Keep knocks and mill scale off a servo motor on a robot's wrist, its plug, and the screws of the disc behind it. Measure from where the motor's axis (Y, up) crosses the wrist's bend axis (Z, forward).

- Motor: 130 mm square from Y −113 to 77, then a 70 mm cap up to Y 105.
- Plug: 31 mm across, pointing forward at Y 51 and ending at Z 105. Its lead comes with the plug already fitted.
- Disc: 288 mm across, facing forward at Z −72. It has M5 threads at radius 130 mm, at −10, 18, 162 and 190° from X, and sunk screw heads at radius 98 mm.
- Two ribs, 16 mm thick, centred on X ±106. Their top edge drops from Y −59 at the disc to Y −63 at Z −40, and then slopes down to Y −105 at Z 22. Below that they reach forward to Z 35.

All of it swings with the wrist and must stay within 170 mm of the bend axis. We build 100 a year.

A box over the motor, a skirt round the disc's upper part, slots for the ribs and a hole in front all face different ways. A mould would need several slides, which 100 a year do not repay, so the hood is sintered in PA12 and dyed black.

The wall is 4 mm. The box is 218 mm wide, which leaves 40 mm beside the motor and 5 mm over its cap. Its crown is rounded by 22 mm. The skirt has a radius of 151 mm outside and clears the disc's rim by 3 mm.

The front hole is 40 mm across. The plug passes through it and is screwed on first, and then the hood slides home along the lead. Slots at both sides clear the ribs by 7 mm at the disc. But the ribs slope, and a square slot would leave a hole up to 58 mm wide beside the motor's foot, where knocks and scale get in. So each slot has a sloping edge that follows the rib down to the hood's lower edge, 6 mm off it and up to 10 mm at the slope's two ends. Four 14 mm bosses stand on the disc and take long M5 screws, whose heads stay in reach from the front. A 2 mm line, 1 mm deep, runs round the front and sides under the crown.

The part in build123d (millimetres):

```python
"""Hood. Sintered nylon, dyed black: the motor's plug is passed through it and screwed on, and then it slides home along the lead."""

import math
from collections import namedtuple
from build123d import *

STOCK = 3
Thread = namedtuple("Thread", "pitch core clear head sink key")  # coarse thread, tap drill, ISO 273 hole, ISO 4762 head, counterbore
M = {3: Thread(0.5, 2.5, 3.4, 5.5, 6.5, 2.5), 4: Thread(0.7, 3.3, 4.5, 7, 8, 3), 5: Thread(0.8, 4.2, 5.5, 8.5, 10, 4), 6: Thread(1, 5, 6.6, 10, 11, 5),
     8: Thread(1.25, 6.8, 9, 13, 15, 6), 10: Thread(1.5, 8.5, 11, 16, 18, 8), 12: Thread(1.75, 10.2, 13.5, 18, 20, 10),
     16: Thread(2, 14, 17.5, 24, 26, 14), 20: Thread(2.5, 17.5, 22, 30, 33, 17)}


def polar(r, angle, about=(0, 0)):
    return (about[0] + r * math.cos(math.radians(angle)), about[1] + r * math.sin(math.radians(angle)))


def ring(pcd, count, start=0, step=None, about=(0, 0)):
    return tuple(polar(pcd / 2, start + k * (step or 360 / count), about) for k in range(count))


def facing(origin, normal, x_dir=None):
    """A plane through a point, with the given normal."""
    return Plane(origin, x_dir or ((0, 1, 0) if normal[0] else (1, 0, 0)), normal)


Motor = namedtuple("Motor", "side pcd screw flange pilot body cap cap_length shaft shaft_length key plug torque peak rpm kg")
HAND_MOTOR = Motor(130, 145, 8, 12, 110, 190, 70, 28, 28, 63, 8, 23, 10, 30, 6000, 11)
Reducer = namedtuple("Reducer", "d flange spigot_d spigot collar_d collar carrier_d face bore case_holes case_screw carrier_holes carrier_screw ratio peak kg")
BEND_REDUCER = Reducer(296, 70, 236, 8, 280, 85, 236, 95, 25.1, ring(266, 12, 15), 12, ring(196, 12, -58.5, 27), 12, 185, 9300, 42)
FORK_IN = -195
WRIST_TOP = -113
DISC_FACE = -72
DISC_SEAT = FORK_IN + BEND_REDUCER.face
HOOD_HOLES = [polar(130, a) for a in (-10, 18, 162, 190)]
HOOD, HOOD_TOP, HOOD_SEAM, HOOD_FRONT, HOOD_DISH, HOOD_WALL = 218, 114, 86, 108, (151, -40), 4


def block(x, y, z):
    return Solid.make_box(x[1] - x[0], y[1] - y[0], z[1] - z[0], Plane((x[0], y[0], z[0])))


def round_body(profile, at=Plane.XY):
    """A solid of revolution about the plane's normal, from (radius, height) points; a third number rounds that corner."""
    section = Face(Wire.make_polygon([(p[0], 0, p[1]) for p in profile]))
    for p in profile:
        if len(p) > 2:
            section = section.fillet_2d(p[2], [section.vertices().sort_by_distance((p[0], 0, p[1]))[0]])
    return at * Solid.revolve(section, 360, Axis.Z)


def barrel(r, z0, z1, at=Plane.XY, bore=0):
    return round_body([(bore, z0), (r, z0), (r, z1), (bore, z1)], at)


def holes(spots, d, z0, z1):
    """Plain holes along Z."""
    add([barrel(d / 2, z0, z1, Plane((*spot, 0))) for spot in spots], mode=Mode.SUBTRACT)


UP = facing((0, 0, 0), (0, 1, 0))  # looks up along the motor's axis


def socket_height(motor):
    return motor.body - 26


with BuildPart() as hood:
    for wall, mode in ((0, Mode.ADD), (HOOD_WALL, Mode.SUBTRACT)):
        r, front = HOOD_DISH
        with BuildPart(mode=mode):
            with BuildSketch(UP.offset(WRIST_TOP + STOCK + 1 - wall)):
                with Locations((0, (140 - HOOD_FRONT) / 2)):
                    RectangleRounded(HOOD - 2 * wall, HOOD_FRONT + 140 - 2 * wall, 72 - wall)
            column = extrude(amount=HOOD_TOP - WRIST_TOP - STOCK - 1)
            fillet(column.edges().group_by(Axis.Y)[-1], 22 - wall)
            add(block((-200, 200), (-200, 200), (-200, DISC_FACE + 1 - wall)), mode=Mode.SUBTRACT)
            add(round_body([(0, DISC_SEAT + 2 - wall), (r - wall, DISC_SEAT + 2 - wall), (r - wall, front - wall, 14 - wall), (0, front - wall)]) & block((-200, 200), (-52 - wall, 200), (-200, 200)))
    add(block((-200, 200), (-200, -52), (-200, DISC_FACE + 1)), mode=Mode.SUBTRACT)
    # The slots for the ribs, as (y, z): the front edge slopes with the rib, 6 mm off it
    slot = [(-120, -100), (-52, -100), (-52, -44), (-120, 54)]
    for x in (90, -130):
        add(Solid.extrude(Face(Wire.make_polygon([(x, y, z) for y, z in slot])), (40, 0, 0)), mode=Mode.SUBTRACT)
    add([barrel(7, DISC_FACE, HOOD_DISH[1] - 1, Plane((*spot, 0))) for spot in HOOD_HOLES])
    holes(HOOD_HOLES, M[5].clear, DISC_FACE, 0)
    holes([(0, WRIST_TOP + socket_height(HAND_MOTOR))], 40, 80, 120)
    # The shallow line under the crown
    with BuildSketch(UP.offset(HOOD_SEAM)) as seam:
        with Locations((0, (140 - HOOD_FRONT) / 2)):
            RectangleRounded(HOOD + 2, HOOD_FRONT + 142, 73)
            RectangleRounded(HOOD - 2, HOOD_FRONT + 138, 71, mode=Mode.SUBTRACT)
        with Locations((0, -HOOD_DISH[1] - 4)):
            Rectangle(2 * HOOD, HOOD, align=(Align.CENTER, Align.MIN), mode=Mode.SUBTRACT)
    extrude(seam.sketch, amount=2, mode=Mode.SUBTRACT)

result = hood.part
```
